Six clear acrylic tubes, each full of stacked filters, stand in a ring round a central rod. They are cemented only at their ends, 587 mm apart. A hand pressing one inward with 50 N can bow it by 1.6 mm, and the filters have only 1 mm of play. This part sits on the rod and backs up the tubes; two are used, at different heights.
- Rod: aluminium, 20 mm diameter, smooth.
- Tubes: 38 mm diameter, axes on a 44 mm radius at 60° steps. They slide in lengthwise after this part is in place.
- It must stay at its height, which is set at assembly.
- It must not scratch the tubes, and it is in plain view.
- 80 a year.

Each tube's inner side lies 44 − 19 = 25 mm from the rod's axis. A plain ring of 49.6 mm diameter reaches 24.8 mm, which leaves 0.2 mm all round while it is centred. The set screw takes up the play in the bore and draws the ring 0.1 mm to its own side, so a tube slides past with at least 0.1 mm to spare and can lean in by 0.3 mm at most before it meets the ring. The rod then gives a little too: held at its ends, it bends under the 50 N by at most 50 × 587³ / (48 × 69,000 × 7,854) = 0.4 mm. Together this is 0.7 mm, still within the filters' 1 mm.

It is turned from black acetal rod, which won't scratch acrylic. The bore of 20.2 mm slides along the rod. Both outer rims have a 1 mm chamfer to lead the tubes past.

One radial M4 thread takes a set screw that grips the rod at any height, so the rod needs no shoulder or groove. The wall is 14.7 mm thick, and a 12 mm screw disappears in it without touching a tube. The ring is 26 mm high, which keeps it square on the rod and spreads the tube's contact.

The part in CadQuery (millimetres):

```python
"""Tower collar."""

import cadquery as cq

TOWER_ROD_D = 20
TOWER_COLLAR_D = 49.6
TOWER_COLLAR_H = 26

collar = (
    cq.Workplane("XY")
    .circle(TOWER_COLLAR_D / 2)
    .extrude(TOWER_COLLAR_H)
    .edges("%CIRCLE")
    .chamfer(1)
    .faces(">Z")
    .workplane(origin=(0, 0, TOWER_COLLAR_H))
    .hole(TOWER_ROD_D + 0.2)
)

# Threaded hole at the major diameter, through the wall into the bore
screw_hole = (
    cq.Workplane("XZ", origin=(0, -TOWER_COLLAR_D / 2, TOWER_COLLAR_H / 2))
    .circle(4 / 2)
    .extrude(-17)
)

result = collar.cut(screw_hole)
```
